- Carries one pad of an air gripper and swings it 13.5° inward. Datum: pivot axis, x outward, z up, finger open.
- Pivot: 3 mm hardened dowel in a slot 8.2 wide; pocket floor at x = −3.5.
- Drive: flat piston crown at x = −0.3, in a 12 mm bore that opens at x = 4.2 and takes in the finger's nose; both centred on z = 17, the crown moving out 4.1 mm with up to 90 N.
- Stops on the housing: open, a face at x = 4.2, z = 9 to 10.6; closed, a face at x = −0.4, below z = −9.6.
- Return spring: 5 mm outside, at z = −6.5, ending at x = 5.6, up to 27 N.
- Pad: back 25 x 8, centred at x = 14.7, z = −32.3, its lower end leaning in 1.5°. Three rubber studs at 9 pitch: necks 3 x 2 long, heads 3.7 x 2.3 long.
- Knock: 100 N outward, 44 below the pivot.
- Keep within x = 25. Low mass.
- 4,000 a year.

Everything lies in one plane, so the finger is a flat profile, 8 mm wide, milled from 6061-T6 bar and hard anodised, since its eye runs straight on the dowel. The eye is reamed to 3.1 to leave room for the coating.

A rounded nose of 3.3 mm radius, 18 above the pivot, rolls and slides on the piston. Between nose and eye the inner face is hollowed to x = 4.2, where it meets the open stop. The thinnest section there is 3.2 mm, at about 90 N × 4.6 mm / 13.7 mm³ = 30 MPa.

Below the pivot the back steps out 11 mm to reach the pad, with a 9 mm radius in the bend. A rounded heel meets the closed stop. The leg is 4.5 thick. Its stud holes are 3 mm for the necks and 4 mm behind, so the heads spring out and sit below the surface. The knock gives 156 MPa at the upper hole, under a yield near 275.

CAD program (FreeCAD, mm):

```python
"""Finger."""

import FreeCAD as App
import Part
from FreeCAD import Vector
from math import cos, radians, sin, sqrt, tan

EDGE_BREAK = 0.3
FINGER_W = 8
EYE_D = 3.1  # reamed, 3.06 when hard anodised; runs greased on the dowel
EYE_R = 3.3
BLEND_R = 3.2  # smallest hollow, for a 6 mm cutter
INNER_X = 2  # inner face below the eye
WAIST_X = 4.2  # inner face above the eye: it lies on the slot's floor when open, and leaves the bore its length
BACK_X = 8.6
TAIL_X = 4.5
NOSE_X, NOSE_R = 3, 3.3  # bears greased on the piston
NOSE_Z = 18  # the drive's lever arm; the nose meets the piston's middle as the finger closes
TAIL_BEND_Z, TAIL_BEND_R = 19.6, 6
BACK_BEND_Z, BACK_BEND_R = 10.6, 14
CRANK_ANGLE = 14
CRANK_R = 9
HEEL_Z, HEEL_R = -12, 3  # meets the closed stop
KNEE_X, KNEE_Z, KNEE_R = 19.7, -12.4, 2.5
LEG_L = 32.5
LEG_T = 4.5
LEG_LEAN = 1.5  # the tips lean in when open
TIP_R = 0.5
PAD_L = 25
STUD_COUNT, STUD_PITCH = 3, 9
STUD_HOLE_D = 4
STUD_NECK_D, STUD_NECK_L = 3, 2
STUD_LEAD_D = 3.9  # countersink on the pad's side of the finger, wider than the head
SPRING_BELOW = 6.5  # from the pivot
SPRING_SEAT_D = 5.4
SEAT_MOUTH_D = 6
FINGER_SEAT = 5.6  # floor of the seat in the finger, from the pivot; the coils stay apart at the closed stop
SEAT_RELIEF = 0.1  # its countersink begins this far before the face, and clears the eye's blend


def on_leg(inward, down):
    """A point of the finger, measured from the knee across and along the leg."""
    a = radians(LEG_LEAN)
    return KNEE_X - inward * cos(a) - down * sin(a), KNEE_Z + inward * sin(a) - down * cos(a)


CRANK_SLOPE = tan(radians(CRANK_ANGLE))
PAD_DOWN = LEG_L - PAD_L / 2
STUD_DOWNS = [PAD_DOWN + (k - (STUD_COUNT - 1) / 2) * STUD_PITCH for k in range(STUD_COUNT)]
STUD_ENTRIES = [on_leg(LEG_T, down) for down in STUD_DOWNS]


def rounded_path(corners):
    """Lines through the corners, each corner rounded to its radius."""
    points = [Vector(x, 0, z) for (x, z), _ in corners]
    path = []
    last = points[0]
    for k in range(1, len(corners) - 1):
        corner, radius = points[k], corners[k][1]
        if radius:
            back = (points[k - 1] - corner).normalize()
            ahead = (points[k + 1] - corner).normalize()
            half = back.getAngle(ahead) / 2
            start = corner + back * (radius / tan(half))
            end = corner + ahead * (radius / tan(half))
            middle = corner + (back + ahead).normalize() * (radius / sin(half) - radius)
            path += [Part.LineSegment(last, start), Part.Arc(start, middle, end)]
            last = end
        else:
            path.append(Part.LineSegment(last, corner))
            last = corner
    path.append(Part.LineSegment(last, points[-1]))
    return path


def hollow(centre, start, end):
    """The short arc of a hollow, from start to end."""
    middle = centre + ((start - centre) + (end - centre)).normalize() * BLEND_R
    return Part.Arc(start, middle, end)


def finger_outline():
    """The finger seen from the side."""
    lean = radians(LEG_LEAN)
    knee_x, knee_z = on_leg(LEG_T, 0)
    crook = (knee_z - HEEL_Z + (knee_x - INNER_X) * CRANK_SLOPE) / (cos(lean) + sin(lean) * CRANK_SLOPE)
    # The waist is a hollow whose round ends touch the eye and the nose
    hollow_x = WAIST_X - BLEND_R
    low = Vector(hollow_x, 0, sqrt((EYE_R + BLEND_R) ** 2 - hollow_x**2))
    high = Vector(hollow_x, 0, NOSE_Z - sqrt((NOSE_R + BLEND_R) ** 2 - (NOSE_X - hollow_x) ** 2))
    # Another hollow blends the eye into the inner face
    blend_x = INNER_X - BLEND_R
    blend = Vector(blend_x, 0, -sqrt((EYE_R + BLEND_R) ** 2 - blend_x**2))
    corners = [
        ((INNER_X, blend.z), 0),
        ((INNER_X, HEEL_Z), HEEL_R),
        (on_leg(LEG_T, crook), BLEND_R),
        (on_leg(LEG_T, LEG_L), TIP_R),
        (on_leg(0, LEG_L), TIP_R),
        ((KNEE_X, KNEE_Z), KNEE_R),
        ((BACK_X, KNEE_Z + (KNEE_X - BACK_X) * CRANK_SLOPE), CRANK_R),
        ((BACK_X, BACK_BEND_Z), BACK_BEND_R),
        ((TAIL_X, TAIL_BEND_Z), TAIL_BEND_R),
        ((TAIL_X, NOSE_Z + NOSE_R), 0),
        ((NOSE_X, NOSE_Z + NOSE_R), 0),
    ]
    # Eye, nose and waist
    nose = Vector(NOSE_X, 0, NOSE_Z)
    nose_top = Vector(NOSE_X, 0, NOSE_Z + NOSE_R)
    nose_end = nose + (high - nose) * (NOSE_R / (NOSE_R + BLEND_R))
    waist_top = Vector(WAIST_X, 0, high.z)
    waist_bottom = Vector(WAIST_X, 0, low.z)
    eye_top = low * (EYE_R / (EYE_R + BLEND_R))
    eye_bottom = blend * (EYE_R / (EYE_R + BLEND_R))
    path = rounded_path(corners) + [
        Part.Arc(nose_top, Vector(NOSE_X - NOSE_R, 0, NOSE_Z), nose_end),
        hollow(high, nose_end, waist_top),
        Part.LineSegment(waist_top, waist_bottom),
        hollow(low, waist_bottom, eye_top),
        Part.Arc(eye_top, Vector(-EYE_R, 0, 0), eye_bottom),
        hollow(blend, eye_bottom, Vector(INNER_X, 0, blend.z)),
    ]
    return Part.Face(Part.Wire([curve.toShape() for curve in path]))


outline = finger_outline().translated(Vector(0, -FINGER_W / 2, 0))
finger = outline.extrude(Vector(0, FINGER_W, 0))
rims = [e for e in finger.Edges if abs(abs(e.CenterOfMass.y) - FINGER_W / 2) < 1e-6]
finger = finger.makeChamfer(EDGE_BREAK, rims)

# Pivot eye
finger = finger.cut(Part.makeCylinder(EYE_D / 2, FINGER_W, Vector(0, -FINGER_W / 2, 0), Vector(0, 1, 0)))
for side in (-1, 1):
    finger = finger.cut(
        Part.makeCone(
            EYE_D / 2 + EDGE_BREAK, EYE_D / 2, EDGE_BREAK, Vector(0, side * FINGER_W / 2, 0), Vector(0, -side, 0)
        )
    )

# Stepped holes for the pad's studs, countersunk on the pad's side
inward = Vector(-cos(radians(LEG_LEAN)), 0, sin(radians(LEG_LEAN)))
for down in STUD_DOWNS:
    x, z = on_leg(0, down)
    finger = finger.cut(Part.makeCylinder(STUD_HOLE_D / 2, LEG_T - STUD_NECK_L, Vector(x, 0, z), inward))
    finger = finger.cut(Part.makeCylinder(STUD_NECK_D / 2, LEG_T, Vector(x, 0, z), inward))
lead = STUD_LEAD_D / 2 + SEAT_RELIEF
for x, z in STUD_ENTRIES:
    finger = finger.cut(Part.makeCone(lead, 0, lead, Vector(x - SEAT_RELIEF, 0, z), Vector(1, 0, 0)))

# Spring seat, with a flat floor
seat_mouth = Vector(INNER_X - SEAT_RELIEF, 0, -SPRING_BELOW)
seat_depth = FINGER_SEAT - INNER_X + SEAT_RELIEF
seat = Part.makeCylinder(SPRING_SEAT_D / 2, seat_depth, seat_mouth, Vector(1, 0, 0)).multiFuse(
    [
        Part.makeCone(SEAT_MOUTH_D / 2, 0, SEAT_MOUTH_D / 2, seat_mouth, Vector(1, 0, 0)),
        Part.makeCylinder(SEAT_MOUTH_D / 2, seat_depth, seat_mouth, Vector(-1, 0, 0)),
    ]
)
finger = finger.cut(seat)

result = finger.removeSplitter()
Part.show(result)
```
